The load table of a linear axis (1,500 a year) carries 1,850 N vertically at its middle over two guide runners 161 mm apart. With z from the axis's mounting face and x, y from the table's middle, it stands on a carriage at z 39 with M3 threads at x ±10.5, y ±75 and ±86 and dowels at (−10, ±62), takes a 28 mm wide nut holder at z 41.1 with M4 screws at x ±9.5, y 5 and −16 and dowels at (0, 7) and (0, −18), and passes a 28.6 mm opening below z 44.5. A 36.5 × 0.1 mm strip runs through it at z 52.2, falling to 44.2 between y ±68 and ±106, under two 4 mm rods at x ±16.2, z 54.4; payloads sit at z 64 on 9 mm sleeves at y ±60 and M5 screws on 20 × 90 mm, end covers need M3 at x ±9, z 59, and grease enters from one side for outlets at (10, ±55.5) and (6, 41). The last outlet seals with a 3 × 1.5 mm O-ring on the ball nut's flange, whose top is at z 41. Shoes that lift the strip are screwed on from below at (0, ±82.5), and 10 mm rollers at y ±97.5 lay it back. Payloads can also use M5 threads at (0, −5) and (0, 15) with 5 mm pins at (0, −15) and (0, 5), and a switch flag needs M4 on both sides at y ±28, z 52.

The strip needs a closed channel through the whole table, and an extrusion gives it for nothing. The 6063-T6 section has a channel 38 × 3 mm with a keyhole groove for each rod. It is sawn to 206 mm, machined from all sides and anodised.

A neck 27 mm wide reaches down through the opening with 0.8 mm on each side. At both ends, rooms 43 mm wide are milled from y 79 outwards, where the strip falls.

Under 1,850 N the moment is 1,850 × 161 / 4 = 74.5 N m. The section above z 46 has about 18,500 mm⁴ after channel and holes, so it sees roughly 40 MPa.

The payload threads are blind and flat-bottomed. The M5 holes stop 1.85 mm above the channel and the M6 holes under the sleeves 0.95 mm, so no payload screw reaches the strip. The carriage screws go down 6 mm access holes before the strip is threaded.

The model, in CadQuery:

```python
"""Slide. Extruded table with its neck. Origin: on the base, under its middle."""

import math
import cadquery as cq

SCREW_Z = 28.5
PITCH = {3: 0.5, 4: 0.7, 5: 0.8, 6: 1, 8: 1.25}
CLEARANCE = {3: 3.4, 4: 4.5}
DRILL_POINT = 118
LEAD_IN, THREAD_MOUTH = 0.3, 0.2
GRIP = 0.02
DOWEL_D = 3
DOWEL_DEPTH = 4.5
DOWEL_PILOT_D = 2.8
DOWEL_DRILL_DEPTH = 5.5
RUNNER_Y = 80.5
FLANGE_H = 25
FLANGE_T = 8
SLIDE_L, SLIDE_W, SLIDE_TOP, SLIDE_UNDER = 206, 48.2, 64, 46
LAND_W, LAND_STEP, SLIDE_SIDE_TOP, SLIDE_EDGE_R = 30, 0.4, 62.6, 0.8
NECK_W, NECK_L, NECK_BOTTOM = 27, 182, 39  # stands on the carriage
CHANNEL_W, CHANNEL_FLOOR, CHANNEL_ROOF = 38, 50.4, 53.4  # the strip's way through the slide; no thread opens into it
VOID_X, VOID_Z, VOID_W, VOID_H = 18.3, 59.4, 7.4, 3  # a hollow in each shoulder
ROOM_Y, ROOM_W, ROOM_FLOOR, ROOM_ROOF, ROOM_R = 79, 43, 43.5, 56.5, 4.5  # where the strip rises
SEAT_Y, SEAT_D, SEAT_DEPTH, SEAT_THREAD = 60, 9, 2.1, 6  # 9 H7 for centring sleeves, blind M6 below
LOAD_HOLES, LOAD_THREAD = [(x, y) for y in (-45, 45) for x in (-10, 10)] + [(0, -5), (0, 15)], 7.5  # blind M5
PIN_HOLES, PIN_HOLE_D, PIN_HOLE_DEPTH = [(0, -15), (0, 5)], 5, 3.1  # 5 H7 for centring pins
PIN_PILOT_D, PIN_PILOT_DEPTH = 4.8, 3.7  # room under the reamer
SLIDE_SCREWS = [(x, end * RUNNER_Y + y) for end in (-1, 1) for y in (-5.5, 5.5) for x in (-10.5, 10.5)]  # into the carriage, right over the runners
ACCESS_D = 6  # lets these screws and their driver down
SLIDE_SCREW_Z = 46.5  # the inner heads bear above the neck, the outer ones on the rooms' floors
SLIDE_DOWELS = [(-10, -62), (-10, 62)]  # the near one places the slide on the carriage, the far one only keeps it from turning
FLAG_Y, FLAG_Z = 28, 52  # M4, for the switch flag
RUNNER_PORT_Y, NUT_PORT_Y, PORT_Z = 56.5, 41.5, 50.2
FLAG_THREAD, NIPPLE_THREAD, NIPPLE_PITCH = 3.2, 3.1, 0.75  # both end short of the channel
WINDOW_L = 99
HOLDER_Y = 37
FLANGE_GAP = 0.1  # all that is open between the slide and the flange's ground top, round the seal
HOLDER_TOP = SCREW_Z + FLANGE_H / 2 + FLANGE_GAP
HOLDER_SCREWS = [(x, y) for y in (-53, -32) for x in (-9.5, 9.5)]
HOLDER_DOWELS = [(0, -55), (0, -30)]  # the tail's dowel only keeps the holder from turning; the one by the nut places it
HOLDER_THREAD = 7.2
CROSS_D, CROSS_Z, CROSS_PAST, GREASE_D = 2, 48.6, 0.8, 2.5  # the cross holes pass under the channel
FEED_X, FEED_Y, NUT_FEED_X = 10, 55.5, 6
NUT_FEED = (NUT_FEED_X, HOLDER_Y + FLANGE_T / 2)
RUNNER_FEEDS = [(FEED_X, end * FEED_Y) for end in (-1, 1)]
GREASE_WAYS = [(NUT_PORT_Y, *NUT_FEED, HOLDER_TOP), *[(math.copysign(RUNNER_PORT_Y, y), x, y, NECK_BOTTOM) for x, y in RUNNER_FEEDS]]  # a nipple's y, and where its way leaves the slide
SEAL_BORE = 3
SEAL_CORD = 1.5
SEAL_FITTED = 1.1
SEAL_D = SEAL_BORE + 2 * SEAL_CORD
SHOE_L = 7
SHOE_Y = ROOM_Y + SHOE_L / 2
SHOE_SCREW_Z = 41.3
ROD_D = 4
ROD_X = 16.2
ROD_Z = 54.4
ROD_PLAY = 0.2
ROD_MOUTH = 3.5
COVER_SCREW_X, COVER_SCREW_Z, SMALL_THREAD = 9, 59, 6.8


def facing_motor(y):
    """The plane across the axis at y that looks toward the motor; its sketch axes are x and z."""
    return cq.Plane((0, y, 0), (1, 0, 0), (0, -1, 0))


def facing_far(y):
    """The plane across the axis at y that looks toward the far end; its sketch axes are -x and z."""
    return cq.Plane((0, y, 0), (-1, 0, 0), (0, 1, 0))


def facing_down(z):
    """The level plane at z that looks down; its sketch axes are -x and y."""
    return cq.Plane((0, 0, z), (-1, 0, 0), (0, 0, -1))


def both_sides(half):
    """Corners (x, z, radius) of a symmetric outline, from those of its right half."""
    return half + [(-x, z, r) for x, z, r in reversed(half)]


def rounded(plane, corners):
    """A closed outline on the plane, with corners (u, v, radius)."""
    outline = cq.Workplane(plane)
    for i, (u, v, radius) in enumerate(corners):
        corner = cq.Vector(u, v)
        back = (cq.Vector(*corners[i - 1][:2]) - corner).normalized()
        ahead = (cq.Vector(*corners[(i + 1) % len(corners)][:2]) - corner).normalized()
        half = back.getAngle(ahead) / 2
        reach = radius / math.tan(half)
        begin, end = corner + back * reach, corner + ahead * reach
        outline = outline.lineTo(begin.x, begin.y) if i else outline.moveTo(begin.x, begin.y)
        if radius:
            middle = corner + (back + ahead).normalized() * (radius / math.sin(half) - radius)
            outline = outline.threePointArc((middle.x, middle.y), (end.x, end.y))
    return outline.close()


def turned(*corners):
    """The solid that corners (radius, z) sweep about the z axis."""
    return cq.Workplane("XZ").polyline(corners).close().revolve(360, (0, 0), (0, 1)).val()


def placed(tool, plane, points):
    """The tool at each of the points on the plane."""
    return cq.Workplane(plane).pushPoints(points).eachpoint(lambda loc: tool.moved(loc), True)


def point_of(d):
    return d / 2 / math.tan(math.radians(DRILL_POINT / 2))


def pilot_depth(size, thread):
    """How deep a blind hole is drilled for a thread of that length."""
    return round(thread + 1.5 * PITCH[size] + 0.15, 1)


def drilled(d, depth):
    """A blind hole below z = 0 that ends in the drill's point."""
    return turned((0, 0), (d / 2, 0), (d / 2, -depth), (0, -depth - point_of(d)))


def bored(d, depth, lead_in=LEAD_IN):
    """A flat-bottomed bore below z = 0, with its lead-in."""
    return turned((0, 0), (d / 2 + lead_in, 0), (d / 2, -lead_in), (d / 2, -depth), (0, -depth))


def tapped(size, thread):
    """A blind metric thread below z = 0."""
    core, depth = size - PITCH[size], pilot_depth(size, thread)
    return turned((0, 0), (size / 2, 0), (size / 2, -thread), (core / 2, -thread), (core / 2, -depth), (0, -depth - point_of(core)))


def flat_pilot_depth(thread, pitch):
    """How deep a flat-bottomed hole is drilled for a thread of that length."""
    return round(thread + 1.5 * pitch + 0.05, 2)


def flat_tapped(size, thread, lead_in=0, pitch=None):
    """A blind metric thread below z = 0, flat-bottomed where a drill's point would break through."""
    pitch = pitch or PITCH[size]
    core, depth = size - pitch, flat_pilot_depth(thread, pitch)
    mouth = [(size / 2 + lead_in, 0), (size / 2, -lead_in)] if lead_in else [(size / 2, 0)]
    return turned((0, 0), *mouth, (size / 2, -thread), (core / 2, -thread), (core / 2, -depth), (0, -depth))


def dowel_hole(grip=0):
    """A reamed blind hole below z = 0."""
    r, pilot = (DOWEL_D - grip) / 2, DOWEL_PILOT_D / 2
    return turned((0, 0), (r + LEAD_IN, 0), (r, -LEAD_IN), (r, -DOWEL_DEPTH), (pilot, -DOWEL_DEPTH), (pilot, -DOWEL_DRILL_DEPTH), (0, -DOWEL_DRILL_DEPTH - point_of(DOWEL_PILOT_D)))


def slide_corners():
    """The slide's extruded outline."""
    return both_sides([
        (NECK_W / 2, NECK_BOTTOM, 0), (NECK_W / 2, SLIDE_UNDER, 1), (SLIDE_W / 2, SLIDE_UNDER, 0.4), (SLIDE_W / 2, SLIDE_SIDE_TOP, SLIDE_EDGE_R),
        (LAND_W / 2, SLIDE_TOP - LAND_STEP, 0), (LAND_W / 2, SLIDE_TOP, 0),
    ])


def slide_voids():
    """The strip's channel with a keyhole groove for each guide rod, and the hollows in the shoulders."""
    r = (ROD_D + ROD_PLAY) / 2
    flank = [(ROD_MOUTH / 2 - 0.1, CHANNEL_ROOF, 0.2), (r, ROD_Z - 0.45, 1), (r, ROD_Z + r, r - 0.01)]
    keyhole = [(ROD_X + a, z, radius) for a, z, radius in flank] + [(ROD_X - a, z, radius) for a, z, radius in flank[::-1]]
    channel = both_sides([(CHANNEL_W / 2, CHANNEL_FLOOR, 0.5), (CHANNEL_W / 2, CHANNEL_ROOF, 0.5), *keyhole])
    hollows = [[(side * VOID_X + x * VOID_W / 2, VOID_Z + z * VOID_H / 2, 1.4) for x, z in ((1, -1), (1, 1), (-1, 1), (-1, -1))] for side in (-1, 1)]
    return [channel, *hollows]


start = facing_far(-SLIDE_L / 2)
seat, pin_hole, dowel = bored(SEAT_D, SEAT_DEPTH), bored(PIN_HOLE_D, PIN_HOLE_DEPTH), dowel_hole(GRIP)
access, small = bored(ACCESS_D, SLIDE_TOP - SLIDE_SCREW_Z), tapped(3, SMALL_THREAD)
load_hole, seat_hole = flat_tapped(5, LOAD_THREAD, THREAD_MOUTH), flat_tapped(6, SEAT_DEPTH + SEAT_THREAD)
holder_hole, flag_hole, port = flat_tapped(4, HOLDER_THREAD), flat_tapped(4, FLAG_THREAD), flat_tapped(6, NIPPLE_THREAD, pitch=NIPPLE_PITCH)
right = cq.Plane((SLIDE_W / 2, 0, 0), (0, 1, 0), (1, 0, 0))
left = cq.Plane((-SLIDE_W / 2, 0, 0), (0, -1, 0), (-1, 0, 0))

slide = rounded(start, slide_corners()).extrude(SLIDE_L)
for void in slide_voids():
    slide = slide.cut(rounded(start, void).extrude(SLIDE_L))

for end in (-1, 1):  # rooms in which the strip rises
    room = (
        cq.Workplane(origin=(0, end * (SLIDE_L / 2 + ROOM_Y) / 2, (ROOM_FLOOR + ROOM_ROOF) / 2))
        .box(ROOM_W, SLIDE_L / 2 - ROOM_Y, ROOM_ROOF - ROOM_FLOOR)
        .edges("|Y")
        .fillet(ROOM_R)
    )
    slide = slide.cut(room)

# the neck ends short of the rollers
slide = slide.cut(
    cq.Workplane()
    .pushPoints([(0, end * (SLIDE_L + NECK_L) / 4) for end in (-1, 1)])
    .box(SLIDE_W, (SLIDE_L - NECK_L) / 2, ROOM_FLOOR, centered=(True, True, False))
)

for plane in (facing_motor(-SLIDE_L / 2), facing_far(SLIDE_L / 2)):
    slide = slide.cut(placed(small, plane, [(-COVER_SCREW_X, COVER_SCREW_Z), (COVER_SCREW_X, COVER_SCREW_Z)]))

# seat for the nut holder
slide = slide.cut(cq.Workplane().box(SLIDE_W, WINDOW_L, HOLDER_TOP, centered=(True, True, False)))
slide = slide.cut(placed(holder_hole, facing_down(HOLDER_TOP), [(x, HOLDER_Y + y) for x, y in HOLDER_SCREWS]))
slide = slide.cut(placed(dowel, facing_down(HOLDER_TOP), [(x, HOLDER_Y + y) for x, y in HOLDER_DOWELS]))
slide = slide.cut(cq.Workplane(origin=(*NUT_FEED, HOLDER_TOP)).circle(SEAL_D / 2).extrude(SEAL_FITTED - FLANGE_GAP))

slide = slide.cut(placed(dowel, facing_down(NECK_BOTTOM), [(-x, y) for x, y in SLIDE_DOWELS]))
slide = (
    slide.copyWorkplane(cq.Workplane(facing_down(NECK_BOTTOM)))
    .pushPoints([(0, -SHOE_Y), (0, SHOE_Y)])
    .cboreHole(GREASE_D, SEAL_D, SHOE_SCREW_Z - NECK_BOTTOM, ROOM_FLOOR - NECK_BOTTOM)
)

# load face
top = cq.Plane((0, 0, SLIDE_TOP), (1, 0, 0), (0, 0, 1))
slide = slide.cut(placed(access, top, SLIDE_SCREWS))
slide = slide.copyWorkplane(cq.Workplane(top)).pushPoints(SLIDE_SCREWS).hole(CLEARANCE[3], SLIDE_TOP - NECK_BOTTOM)
slide = slide.cut(placed(load_hole, top, LOAD_HOLES))
slide = slide.cut(placed(pin_hole, top, PIN_HOLES))
slide = slide.copyWorkplane(cq.Workplane(top)).pushPoints(PIN_HOLES).hole(PIN_PILOT_D, PIN_PILOT_DEPTH)
for tool in (seat, seat_hole):
    slide = slide.cut(placed(tool, top, [(0, -SEAT_Y), (0, SEAT_Y)]))

for plane in (right, left):
    slide = slide.cut(placed(flag_hole, plane, [(-FLAG_Y, FLAG_Z), (FLAG_Y, FLAG_Z)]))

for port_y, x, y, z in GREASE_WAYS:
    cross_hole = drilled(CROSS_D, SLIDE_W / 2 - x + CROSS_PAST)
    down_hole = drilled(GREASE_D, CROSS_Z - z)
    slide = slide.cut(placed(port, right, [(port_y, PORT_Z)]))
    slide = slide.cut(placed(cross_hole, right, [(port_y, CROSS_Z)]))
    slide = slide.cut(placed(down_hole, facing_down(z), [(-x, y)]))

result = slide
```
